Two flat steel couplers bend the end joint of a robotic thumb. They run one on each side of the thumb's tip, and a single pin must tie both to it for good.

- Tip: 14.8 mm wide at the pin, with a 2.52 mm hole right through, in which the pin turns.
- Couplers: 1 mm thick, holes 1.85 mm, inner faces to be held 15.0 mm apart so that they never clamp the tip.
- Room: the tip's flanks stand 9.9 mm from the middle; nothing may project past them.
- Load: about 80 N across the pin at worst, shared by both couplers.
- Nothing outside the couplers will keep them on.
- One per hand, 100 hands a year; indoor use, greased.

With nothing outside to retain the couplers, and only 1.4 mm between their outer faces and the tip's flanks, a clip or a nut has little room. A formed head needs 0.6 mm.

So the pin is a rivet with shoulders. Its 2.5 mm middle is 15.0 mm long and runs in the tip's hole. The shoulders set the couplers' distance, however hard the heads are formed, and leave 0.1 mm beside the tip on each side. The ends are 1.8 mm across and pass through the 1.85 mm holes.

Each head is 2.7 mm across and uses the metal of about 1.35 mm of the 1.8 mm end. Over both heads the pin measures 18.2 mm, well inside the flanks.

A hardened dowel would crack under the riveter, so I turn it from soft C10C. That is strong enough: 40 N on a 1.8 mm end is 16 MPa in shear.

The part in FreeCAD (millimetres):

```python
"""Coupler rivet."""

import FreeCAD as App
import Part
from FreeCAD import Vector

THUMB_PIN = 2.5
THRUST_D = 8
THUMB_LINK_T = 1.2
THUMB_COUPLER_T = 1
THUMB_GAP = 0.1
FORK_Z = THRUST_D / 2 + THUMB_GAP
FORK_LEAF = 1
FORK_GAP = 0.05
FORK_SLOT = (FORK_Z + FORK_LEAF, FORK_Z + FORK_LEAF + THUMB_LINK_T + 2 * FORK_GAP)
HORN_Z = FORK_SLOT[1] + FORK_LEAF
COUPLER_Z = HORN_Z + THUMB_GAP
RIVET_TAIL = 1.8
RIVET_HEAD = (2.7, 0.6)

RIVET_HALF = COUPLER_Z + THUMB_COUPLER_T


def shouldered_pin(end_d, end_l):
    """The couplers' pin, with what stands out beyond each coupler."""
    pin = Part.makeCylinder(THUMB_PIN / 2, 2 * COUPLER_Z, Vector(0, 0, -COUPLER_Z))
    tail = Part.makeCylinder(RIVET_TAIL / 2, 2 * RIVET_HALF, Vector(0, 0, -RIVET_HALF))
    ends = [
        Part.makeCylinder(end_d / 2, end_l, Vector(0, 0, z))
        for z in (RIVET_HALF, -RIVET_HALF - end_l)
    ]
    return pin.multiFuse([tail] + ends).removeSplitter()


result = shouldered_pin(*RIVET_HEAD)
Part.show(result)
```
